Please design the rotating cap of a drone's outrunner motor. It joins magnet ring, shaft and propeller. Heights z are from the underside of the motor's base, in mm.

- Steel ring: bore 101, outside 104, top edge z 33, glued on. The magnets inside it end at z 30, bore 97.
- Shaft: 12.03, pressed in; its 14 mm head rests on the cap at z 45.
- Upper bearing: inner ring 15.8 outside, top at z 27. The cap locates on that ring alone.
- Windings: top at z 32.5.
- Propeller hub: seated at z 45, four M4 screws on a 23 circle, 7.8 deep. Its two M5 blade bolts, 33 from the axis on opposite sides and midway between those screws, reach down to z 37.2.
- The motor's own mounting screws, M4 with 7 mm heads on a 46 circle, go in with the cap in place.

Peak torque is 7.6 N m, thrust 132 N, speed 4,200 rpm. The windings need cooling air. It runs in rain. 800 a year.

Concentricity comes first, so spigot, bearing nose and bore are turned in one chucking, from 6061 bar. The spigot is 100.96 across and 3 mm long, and centres the ring. The nose is 15.6 across, so it touches only the bearing's inner ring.

The disc is 2.5 mm thick and clears the windings by 3 mm. Eight windows, from radius 18.5 to 42, let in air, pass the mounting screws' heads and leave room for the ends of the blade bolts, which reach 0.8 mm below the disc's top. Between the windows stand spokes 6 mm wide. At peak torque each carries 7.6 / (8 x 0.042) = 23 N at its outer end; over 23.5 mm and a modulus of 15 mm³ that is about 35 MPa.

A 34 mm boss rises to z 45, which gives the hub a broad seat and its screws 9.5 mm of thread. Sixteen notches in the rim let more air through. Windows and notches are milled after turning, and the part is anodised against the rain.

The part in CadQuery (millimetres):

```python
"""Motor bell."""

import math
import cadquery as cq

BASE_TOP = 27
BELL_D, RING_BORE, RING_Z, RING_H, MAGNET_BORE = 104, 101, 11, 22, 97
BELL_UNDER, BELL_TOP, BELL_BOSS_D, BELL_BOSS_TOP, BELL_WINDOWS, BELL_VENTS = 35.5, 38, 34, 45, 8, 16
SHAFT_D = 12
HUB_PCD = 23


def polar(radius, degrees):
    return radius * math.cos(math.radians(degrees)), radius * math.sin(math.radians(degrees))


RING_TOP, BELL_SPIGOT = RING_Z + RING_H, RING_BORE / 2 - 0.02
BELL_LIP_Z, BELL_NOSE_D = RING_TOP - 3, 15.6  # the nose bears on the inner ring only
BELL_BLANK = [(0, BASE_TOP), (BELL_NOSE_D / 2, BASE_TOP), (BELL_NOSE_D / 2, BELL_LIP_Z), (BELL_SPIGOT - 0.4, BELL_LIP_Z),
              (BELL_SPIGOT, BELL_LIP_Z + 0.4), (BELL_SPIGOT, RING_TOP),
              (BELL_D / 2, RING_TOP), (BELL_D / 2, BELL_TOP - 2), (BELL_D / 2 - 2, BELL_TOP), (BELL_BOSS_D / 2, BELL_TOP),
              (BELL_BOSS_D / 2, BELL_BOSS_TOP - 0.5),
              (BELL_BOSS_D / 2 - 0.5, BELL_BOSS_TOP), (0, BELL_BOSS_TOP)]


def make_window():
    """One window between two spokes 6 wide, centred on +x."""
    inner, outer = BELL_BOSS_D / 2 + 1.5, 42
    inner_angle = 180 / BELL_WINDOWS - math.degrees(math.asin(3 / inner))
    outer_angle = 180 / BELL_WINDOWS - math.degrees(math.asin(3 / outer))
    return (
        cq.Workplane("XY")
        .moveTo(*polar(outer, -outer_angle))
        .threePointArc((outer, 0), polar(outer, outer_angle))
        .lineTo(*polar(inner, inner_angle))
        .threePointArc((inner, 0), polar(inner, -inner_angle))
        .close()
        .extrude(BELL_TOP)
        .edges("|Z")
        .fillet(3.2)
    )


def make_motor_bell():
    """The cap of the rotor: eight spokes, whose windows also let a driver reach the base's screws."""
    bell = cq.Workplane("XZ").polyline(BELL_BLANK).close().revolve(360, (0, 0, 0), (0, 1, 0))
    hollow = (
        cq.Workplane("XY", origin=(0, 0, BELL_LIP_Z))
        .circle((MAGNET_BORE + 0.6) / 2)
        .circle(BELL_NOSE_D / 2)
        .extrude(BELL_UNDER - BELL_LIP_Z)
    )
    bell = bell.cut(hollow)

    window = make_window()
    for i in range(BELL_WINDOWS):
        bell = bell.cut(window.rotate((0, 0, 0), (0, 0, 1), i * 360 / BELL_WINDOWS))

    vents = (
        cq.Workplane("XY", origin=(0, 0, RING_TOP + 1.5))
        .polarArray(BELL_D / 2, 180 / BELL_VENTS, 360, BELL_VENTS)
        .slot2D(14, 8)
        .extrude(BELL_TOP)
    )
    shaft = cq.Workplane("XY", origin=(0, 0, BASE_TOP)).circle(SHAFT_D / 2).extrude(BELL_BOSS_TOP)
    hub_screws = (
        cq.Workplane("XY", origin=(0, 0, BELL_UNDER))
        .polarArray(HUB_PCD / 2, 45, 360, 4)
        .circle(4 / 2)
        .extrude(BELL_BOSS_TOP)
    )
    return bell.cut(vents).cut(shaft).cut(hub_screws)


result = make_motor_bell()
```
